800,000 a year: a motor pinion for a small drone's rotor drive.

It goes on a knurled 1.0 mm shaft that stands 4 mm out of a 7 mm motor. It drives an acetal crown gear at right angles, with 36 teeth of module 0.4 and a 20° pressure angle, at 4.5 to 1. Measured from the motor's face, the crown's teeth lie from 0.8 to 1.7 mm along the shaft. They will be shaped to suit your tooth form.

In flight the motor gives up to 1.0 mN m at 40,000 rpm; with a blocked rotor it gives about 4 mN m for 0.1 s. The pinion must not slip, touch the motor's face or need oil.

The ratio fixes 36/4.5 = 8 teeth. So few teeth of module 0.4 would be weak at the root, so I shift the profile outward by 0.45 of a module. That makes each tooth 0.76 mm thick at the pitch circle and leaves 0.8 mm of wall between bore and root.

A blocked rotor gives 4/1.6 = 2.5 N at the teeth. Taken at a tooth's tip over the 0.9 mm of contact, it bends the root with 6 × 2.5 × 0.82/(0.9 × 0.64²), or about 33 MPa, which PA6 stands for a tenth of a second. Nylon also runs quietly on acetal without oil.

The pinion is 3 mm wide because the press fit wants length: the bore is 0.04 mm under the shaft. Its grip at 4 mN m is to be tested. Fitted 0.5 mm off the motor, it covers the whole contact zone.

Moulding suits the number: plain ends and straight teeth draw cleanly, and the gate sits on an end face.

CAD program (build123d, mm):

```python
"""Pinion. The shaft runs along z, and z = 0 is the end toward the motor, 0.5 mm off the motor's face."""

import math
from build123d import *

MOTOR_SHAFT = 1.0
MODULE = 0.4
PINION_TEETH = 8
SHIFT = 0.45
PINION_TIP, PINION_ROOT, PINION_WIDTH = 2.1, 1.28, 3


def tan(degrees):
    return math.tan(math.radians(degrees))


def pinion_flank(radius):
    """Half the angle of a pinion tooth at that radius, and the pressure angle there."""
    pitch = MODULE * PINION_TEETH / 2
    pressure = math.acos(min(pitch * math.cos(math.radians(20)) / radius, 1))
    return MODULE * (math.pi / 2 + 2 * SHIFT * tan(20)) / (2 * pitch) + tan(20) - math.radians(20) - math.tan(pressure) + pressure, pressure


polar = lambda r, a: (r * math.cos(a), r * math.sin(a))
base = MODULE * PINION_TEETH / 2 * math.cos(math.radians(20))
flank = [polar(r, pinion_flank(r)[0]) for r in (base, (2 * base + PINION_TIP) / 3, PINION_TIP)]
foot = polar(PINION_ROOT - 0.05, pinion_flank(base)[0])
with BuildSketch() as tooth:
    with BuildLine():
        Polyline((0, 0), foot, flank[0])
        ThreePointArc(*flank)
        Line(flank[2], (flank[2][0], 0))
        mirror(about=Plane.XZ)
    make_face()
with BuildPart() as pinion:
    with BuildSketch():
        Circle(PINION_ROOT)
        with PolarLocations(0, PINION_TEETH):
            add(tooth.sketch)
        Circle((MOTOR_SHAFT - 0.04) / 2, mode=Mode.SUBTRACT)
    extrude(amount=PINION_WIDTH)

result = pinion.part
```
